A robot's hip fork is an L of 2 mm sheet, and a separate 2 mm plate, 29 mm wide, closes it at the rear; this part ties the two together and must pass the hip servo's 6 N m about the fore-and-aft roll axis. With z up from that axis, the fork's back has its inner face at z = 38, and its front leg's at x = 28 with a 2 mm inside radius; the plate's inner face is at x = −24. Four M2.5 cap screws on a 22 mm circle about x = 0 come up through this part and the fork's back to hold both to the leg's turning hub. With the thigh straight down, the leg below swings up to z = 30.3 at full roll. The yearly need is ten.

Sheet 2 mm thick can't take screws in its edge, so the fork's corner needs a solid block. I mill it from 6061-T6, 49.5 × 29 × 5 mm.

Five millimetres puts its lower face at z = 33, which leaves 2.7 mm above the swinging leg. The cap heads are 2.5 mm high and would use up nearly all of that, so they sit in counterbores 3 mm deep. The front end stops at x = 25.5, 0.5 mm before the fork's inside radius begins.

Two M2.5 threads in the rear face draw the plate on. Screws in clearance holes would slip under torque, so two 2 mm dowels beside them carry it. They stand at y = ±11.5, which leaves 2 mm of wall outside their holes: 6 / 0.023 = 261 N each, or 83 MPa in shear. Their holes are reamed to 2.03 mm, 6.5 mm deep. The dowels are loose in that, so they are set in the bar with retaining compound. A 10.3 mm hole passes through the middle.

CAD program (build123d, mm):

```python
"""Hip bar. Z = 0 is its lower face, 33 mm above the roll axis; X and Y are the brief's."""

from dataclasses import dataclass
from build123d import *

SHEET, BEND_R = 2, 2
CLEAR = {2: 2.2, 2.5: 2.7, 3: 3.2, 4: 4.3}
PILOT_PLAY = 0.3


@dataclass(frozen=True)
class Servo:
    """A bus servo: the horn faces +Z, the tail points to -Y, and Z = 0 is the middle of the case."""

    name: str
    width: float
    head: float  # axis to the short end
    tail: float  # axis to the long end
    flange: float  # Z of the mounting faces
    cover: float  # Z of the raised covers
    face: float  # Z of the horn's and the idler's face
    cover_w: float
    cover_end: float
    rail: float  # X of the side holes
    rows: tuple  # their Y
    tail_hole: tuple
    disc: float
    pcd: float
    thread: float  # of the horn's eight holes
    horn_screw: float  # length
    pilot: float
    centre: float  # thread of the idler's screw
    bearing: tuple  # bore, outside, width
    stall: float  # N m at 12 V
    rated: float  # a fifth of stall, as its maker advises for steady work
    rpm: float  # without load at 12 V; torque and speed are 8 % less at the pack's nominal 11.1 V

    @property
    def socket(self):
        """Middle of the floor of the +X bus socket."""
        return (self.rail, (self.rows[1] + self.rows[2]) / 2, 5 - self.flange)

    def side_holes(self, *rows):
        return [(side * self.rail, self.rows[k]) for k in rows for side in (1, -1)]

    def tail_holes(self):
        return [(side * self.tail_hole[0], self.tail_hole[1]) for side in (1, -1)]


LEG = Servo("Leg", 40, 13, 48, 17, 20.5, 24, 28.6, 42, 17.3, (4, -18, -40), (11, -45.3), 28, 22, 2.5, 5, 10, 3, (8, 12, 3.5), 6, 1.2, 63)
LEG_R = 14.5  # end of every plate that sits on a leg horn
FORK_FRONT = 28
FORK_REAR = -24
BAR_T, BAR_SCREW_Y, BAR_TAP = 5, 6, 7
DOWEL_L = 8
DOWEL_Y = 11.5
DOWEL_HOLE = 2.03
BAR_FRONT = FORK_FRONT - BEND_R - 0.5
BAR_BORE_D, BAR_BORE_DEPTH = 5, 3
UP = (Align.CENTER, Align.CENTER, Align.MIN)
CUT = Mode.SUBTRACT


def horn_holes(servo, count=8):
    """The pilot hole and the screw circle of a horn or an idler."""
    with BuildSketch() as pattern:
        Circle((servo.pilot + PILOT_PLAY) / 2)
        with PolarLocations(servo.pcd / 2, count):
            Circle(CLEAR[servo.thread] / 2)
    return pattern.sketch


def through(sketch, plane):
    """Cuts a sketch right through the piece that is being built."""
    extrude(plane * sketch, amount=300, both=True, mode=CUT)


def middle(span):
    return (span[0] + span[1]) / 2


def fork_bar():
    """The bar inside a fork's back, with two M2.5 holes and two dowel holes for the fork plate."""
    with BuildPart() as piece:
        with Locations((middle((FORK_REAR, BAR_FRONT)), 0)):
            Box(BAR_FRONT - FORK_REAR, 2 * LEG_R, BAR_T, align=UP)
        with Locations(Plane.YZ.offset(FORK_REAR)), Locations((BAR_SCREW_Y, BAR_T / 2), (-BAR_SCREW_Y, BAR_T / 2)):
            Cylinder(2.5 / 2, BAR_TAP, align=UP, mode=CUT)
        with Locations(Plane.YZ.offset(FORK_REAR)), Locations((DOWEL_Y, BAR_T / 2), (-DOWEL_Y, BAR_T / 2)):
            Cylinder(DOWEL_HOLE / 2, DOWEL_L - SHEET + 0.5, align=UP, mode=CUT)
    return piece.part


with BuildPart() as piece:
    add(fork_bar())
    through(horn_holes(LEG, 4), Plane.XY)
    with PolarLocations(LEG.pcd / 2, 4):
        Cylinder(BAR_BORE_D / 2, BAR_BORE_DEPTH, align=UP, mode=CUT)

result = piece.part
```
